A spiral air hose winds round the swivel of a lifting tool and ends in a connector block at its front; this piece carries the block clear of the swivel. The swivel's housing is 108 mm square and 54 mm high, and has two M4 threads in its front face, 42 mm above its underside and 29 and 41 mm left of the middle. The block is 18 mm thick, has matching clearance holes, and holds the hose's axis 9 mm in front of its own back. Hose and guard are 15.2 mm thick and circle the swivel's axis just above the housing, where a flange of 58 mm radius must not be rubbed. The stretched hose pulls with up to 50 N. Build 25 a year.

Bolted straight to the housing, the block would put the hose's axis 63 mm from the swivel's axis. The guard's inside would then lie at 55 mm and foul the 58 mm flange. A plate 12 mm thick moves it out to 75 mm and leaves 9 mm free for a hose that sways.

So the thickness is the function, and a flat plate does it. I laser-cut it from aluminium 6061, drill two 4.5 mm holes and anodise it. The same two screws pass through block and plate into the housing, so the bracket needs none of its own.

The plate is 42 mm wide and 52 mm high, just lower than the housing, with its lower inner corner cut off at a slant and all corners rounded to 1.5 mm. An upward pull of 50 N, 21 mm in front of the housing, loads the screws with only about 100 N.

The part in build123d (millimetres):

```python
"""Air bracket, drawn lying on its back: x runs to the right from the swivel's middle, y up from the housing's underside, z forward from its front face."""

import functools
from typing import NamedTuple
from build123d import *

UP = (0, 0, 1)
DOWN = (0, 0, -1)
PITCH = {2.5: 0.45, 3: 0.5, 4: 0.7, 5: 0.8, 6: 1, 8: 1.25, 10: 1.5, 12: 1.75}
CLEAR = {2.5: 2.7, 3: 3.4, 4: 4.5, 5: 5.5, 6: 6.6, 8: 9, 10: 11}
Z_SWIVEL = 977
AIR_BRACKET_X, AIR_BRACKET_H, AIR_BRACKET_T, AIR_BRACKET_CUT = (-66, -24), 52, 12, (28, 32)
AIR_SCREWS_X = (-41, -29)
Z_AIR_SCREWS = 1019


class Bore(NamedTuple):
    """A line of a hole table. kind: through, blind, flat, ream, tap (blind) or tap through; sink: a countersink's diameter."""

    at: tuple
    along: tuple
    d: float
    depth: float
    kind: str = "through"
    sink: float = 0
    fine: float = 0

    @property
    def pitch(self):
        return self.fine or PITCH[self.d]

    @property
    def core(self):
        return round(self.d - self.pitch + 0.01, 1)


def place(at, way=UP, across=None):
    return Plane(at, x_dir=across, z_dir=way).location


@functools.cache
def hole_shape(h):
    r = h.d / 2
    outline = [(0, 0), *([(h.sink / 2, 0), (r, h.sink / 2 - r)] if h.sink else [(r, 0)]), (r, h.depth)]
    if h.kind == "tap":
        outline += [(h.core / 2, h.depth), (h.core / 2, h.depth + 3 * h.pitch)]
    r, depth = outline[-1]
    with BuildPart() as hole:
        revolve(half_section([*outline, (0, depth + 0.6 * r * (h.kind in ("tap", "blind")))]), Axis.Z)
    return hole.part


def drill(table):
    if table:
        add([place(h.at, h.along) * hole_shape(h._replace(at=(), along=())) for h in table], mode=Mode.SUBTRACT)


def half_section(points):
    with BuildSketch(Plane.XZ) as section:
        Polygon(*points, align=None)
    return section.sketch


AIR_BRACKET_HOLES = [Bore((x, Z_AIR_SCREWS - Z_SWIVEL, AIR_BRACKET_T), DOWN, CLEAR[4], AIR_BRACKET_T) for x in AIR_SCREWS_X]

left, right = AIR_BRACKET_X
with BuildPart() as bracket:
    with BuildSketch() as outline:
        Polygon((left, 0), (right - AIR_BRACKET_CUT[0], 0), (right, AIR_BRACKET_CUT[1]), (right, AIR_BRACKET_H), (left, AIR_BRACKET_H), align=None)
        fillet(outline.vertices(), 1.5)
    extrude(amount=AIR_BRACKET_T)
    drill(AIR_BRACKET_HOLES)

result = bracket.part
```
